In a field robot's axle, one part has to hold the gear motor and the inner bearing of the differential, so that pinion and ring gear mesh correctly.

Datum: the axle's centre line, seen along the axle from the motor's side, x to the right and z up.
- Bearing: 12 x 21 x 5 mm, on the datum, entering from the gear side. An 8 mm half shaft runs through it and out on the motor's side.
- Motor: on the other side, axis at x = 9.2, z = 34.3, which is 35.5 mm from the datum. It has a 22 mm pilot, 2.5 mm high, and four M3 threads on a 28 mm circle.
- Three round stays reach across from the end plate that holds the second bearing. They meet this part at (-31, -19), (31, -19) and (-17, 38), with 8 mm spigots 5.5 mm long, and M5 screws with 15 mm washers.

The force between the teeth reaches 225 N, and the motor reacts with 1.8 N m. The box is closed and greasy. Make four a year.

What matters is the position of five bores relative to each other: bearing, motor pilot and three stays. I cut the outline from 6 mm aluminium 6061 by laser, then machine all five in one set-up, so the gear centres do not depend on the laser or on re-clamping.

The 5 mm bearing sits in a 5 mm deep seat, 0.01 mm under its size for a press fit. A 1 mm ledge with an 18 mm hole stops it and lets the half shaft through. The plate is 0.5 mm thicker than the stays' spigots are long, so the washers clamp the plate and not the spigot ends.

The outline is a set of tapered arms between round pads. There is 5.5 mm of metal round the bearing seat and 4 mm round each stay hole. The motor's screws straddle the line to the bearing, which leaves solid metal where the tooth force acts.

The model, in build123d:

```python
"""Bulkhead, drawn flat: y here is the brief's z, and z = 0 is the face toward the gears."""

from math import acos, atan2, cos, degrees, hypot, radians, sin
from build123d import *

UP = (0, 0, 1)
DOWN = (0, 0, -1)
AFT = (1, 0, 0)
RIGHT = (0, 1, 0)
CLEAR = {2: 2.4, 3: 3.4, 4: 4.5, 5: 5.5, 6: 6.6}  # ISO 273 medium
LEAD = 0.4  # lead-in of bores
TIGHT = 0.01  # the bearing's seat is this much under size
PLATE = 6
GEAR_MODULE = 1
PINION_TEETH = 17
RING_TEETH = 54
MOTOR_LEAN = 15
GEAR_CENTRES = GEAR_MODULE * (PINION_TEETH + RING_TEETH) / 2
MOTOR_X, MOTOR_Z = GEAR_CENTRES * sin(radians(MOTOR_LEAN)), GEAR_CENTRES * cos(radians(MOTOR_LEAN))
MOTOR_PILOT = 22
MOTOR_PCD = 28
STAYS = [(-31, -19), (31, -19), (-17, 38)]
STAY_SPIGOT = (8, 5.5)
DIFF_BEARING = 21
BEARING_W = 5
DIFF_SEAT = DIFF_BEARING - TIGHT


def at(point, z=UP, x=None):
    """A place whose z axis, and x axis if given, point these ways."""
    x = x or (RIGHT if abs(Vector(z).normalized().X) > 0.9 else AFT)
    z = Vector(z).normalized()
    return Plane(origin=point, x_dir=Vector(x) - z * z.dot(Vector(x)), z_dir=z).location


def level(points, z):
    return [(x, y, z) for x, y in points]


def polar(r, angle, centre=(0, 0)):
    return centre[0] + r * cos(radians(angle)), centre[1] + r * sin(radians(angle))


def bolt_circle(pcd, count, start=0, centre=(0, 0)):
    return [polar(pcd / 2, start + k * 360 / count, centre) for k in range(count)]


def circles(points, d, mode=Mode.SUBTRACT):
    with Locations(*points):
        Circle(d / 2, mode=mode)


def lever(a, ra, b, rb, mode=Mode.ADD):
    """Two circles and the tangents between them."""
    along, spread = degrees(atan2(b[1] - a[1], b[0] - a[0])), degrees(acos((ra - rb) / hypot(b[0] - a[0], b[1] - a[1])))
    p, q, r, s = polar(ra, along - spread, a), polar(rb, along - spread, b), polar(rb, along + spread, b), polar(ra, along + spread, a)
    add(Face(Wire([Edge.make_line(p, q), Edge.make_three_point_arc(q, polar(rb, along, b), r), Edge.make_line(r, s), Edge.make_three_point_arc(s, polar(ra, along + 180, a), p)])), mode=mode)


def spun(points):
    """A solid round Z from (radius, z) corners; a third number chamfers that corner."""
    corners = []
    for k, p in enumerate(points):
        here = Vector(p[0], 0, p[1])
        beside = [Vector(q[0], 0, q[1]) for q in (points[k - 1], points[(k + 1) % len(points)])]
        corners += [here + (q - here).normalized() * p[2] for q in beside] if len(p) > 2 and p[2] else [here]
    return Solid.revolve(Face(Wire.make_polygon(corners)), 360, Axis.Z)


def holes(points, out, d, depth, lead=0):
    """Holes from points on a face that looks toward out."""
    mouth = [(d / 2 + lead, 0), (d / 2, -lead)] if lead else [(d / 2, 0)]
    tool = spun([(0, 0), *mouth, (d / 2, -depth), (0, -depth)])
    add([at(p, out) * tool for p in points], mode=Mode.SUBTRACT)


MOTOR_SCREWS = bolt_circle(MOTOR_PCD, 4, 45 - MOTOR_LEAN, (MOTOR_X, MOTOR_Z))

with BuildPart() as bulkhead:
    with BuildSketch():
        lever((0, 0), 16, (MOTOR_X, MOTOR_Z), 19)
        lever((MOTOR_X, MOTOR_Z), 17, STAYS[2], 8)
        for stay in STAYS[:2]:
            lever((0, 0), 15, stay, 8)
        circles([(0, 0)], DIFF_BEARING - 3)
    extrude(amount=PLATE)
    holes([(0, 0, 0)], DOWN, DIFF_SEAT, BEARING_W, LEAD)
    holes(level(STAYS, 0), DOWN, STAY_SPIGOT[0], PLATE, LEAD)
    holes([(MOTOR_X, MOTOR_Z, PLATE)], UP, MOTOR_PILOT, PLATE, LEAD)
    holes(level(MOTOR_SCREWS, 0), DOWN, CLEAR[3], PLATE)

result = bulkhead.part
```
